- Closes the service opening through which a circuit board is reached in the housing of a sewer robot.
- Opening: 106 x 48 mm with corners of 9 mm radius, in a flat aluminium roof 11 mm thick. Beyond one short end the roof is only 4 to 8 mm thick within 16 mm of the middle line. All positions are taken from the opening's centre.
- The roof is flat for 140 mm lengthwise and 71 mm across; an overhang of 1 mm a side does no harm.
- Inside: nitrogen at 1 bar over the air outside. Outside: sewage, IP68.
- The roof's face is plain, so the seal must be held by this part.
- It may stand up to 6 mm above the roof, and should not catch on debris.
- Opened for service, perhaps once a year.
- 200 a year.

Gas pushes the hatch up. Within the seal's line, about 110 x 52 mm, 0.1 MPa gives 570 N. Ten M3 screws take 57 N each and keep the seal pressed evenly along the sides.

The plate is 128 x 71 x 3 mm, milled from 6061-T6 and anodised. A groove 2.1 mm wide and 1.15 mm deep runs 1.2 mm outside the opening and holds a 1.5 mm O-ring cord. Under the groove 1.85 mm is left. Even with its edge held stiffly, the plate sees 0.5 × 0.1 × 52.5² / 1.85² = 40 MPa there.

The screws stand outside the groove with 1.5 mm of metal between. Their heads are countersunk flush and the top edge has a 1 mm chamfer, so debris slides over. The sealing face is milled first.

CAD program (FreeCAD, mm):

```python
"""Hatch."""

import FreeCAD as App
import Part
from FreeCAD import Vector

SIDES = (-1, 1)
CLEARANCE = {2: 2.4, 2.5: 2.9, 3: 3.4, 4: 4.5, 5: 5.5, 6: 6.6}
SUNK_HEAD = 2.24  # ISO 10642: head over thread diameter
GROOVE = {1: (1.4, 0.75), 1.5: (2.1, 1.15), 2: (2.7, 1.5)}  # by O-ring cord: width and depth, for a squeeze of 23 to 25%
SEAL_LAND = 1.2  # between an opening and the groove round it
HATCH = (128, 71)
HATCH_T = 3
HATCH_OPENING = (106, 48)
HATCH_SCREWS = [(k * 40, s * 30.5) for k in (-1, 0, 1) for s in SIDES] + [(k * 59.5, s * 19.5) for k in SIDES for s in SIDES]


def level(points, z):
    """Places at (x, y) on a level face."""
    return [Vector(x, y, z) for x, y in points]


def bore(place, d, depth):
    return Part.makeCylinder(d / 2, depth, place - Vector(0, 0, depth))


def countersunk(place, size, depth):
    sink = (SUNK_HEAD - 1) * size / 2
    head = Part.makeCone(size / 2, SUNK_HEAD * size / 2, sink, place - Vector(0, 0, sink))
    return bore(place, CLEARANCE[size], depth).fuse(head)


def pad(size, radius, height):
    """Block centred on the origin, standing on z = 0, with rounded corners."""
    block = Part.makeBox(size[0], size[1], height, Vector(-size[0] / 2, -size[1] / 2, 0))
    return block.makeFillet(radius, [e for e in block.Edges if e.BoundBox.ZLength > height / 2])


def cord_groove(opening, radius, cord):
    width, depth = GROOVE[cord]
    inner, outer = [
        pad((opening[0] + 2 * d, opening[1] + 2 * d), radius + d, depth)
        for d in (SEAL_LAND, SEAL_LAND + width)
    ]
    return outer.cut(inner)


hatch = pad(HATCH, 7, HATCH_T)
hatch = hatch.makeChamfer(1, [e for e in hatch.Edges if e.CenterOfMass.z > HATCH_T - 0.01])
hatch = hatch.cut(cord_groove(HATCH_OPENING, 9, 1.5))
for place in level(HATCH_SCREWS, HATCH_T):
    hatch = hatch.cut(countersunk(place, 3, HATCH_T))

result = hatch.removeSplitter()
Part.show(result)
```
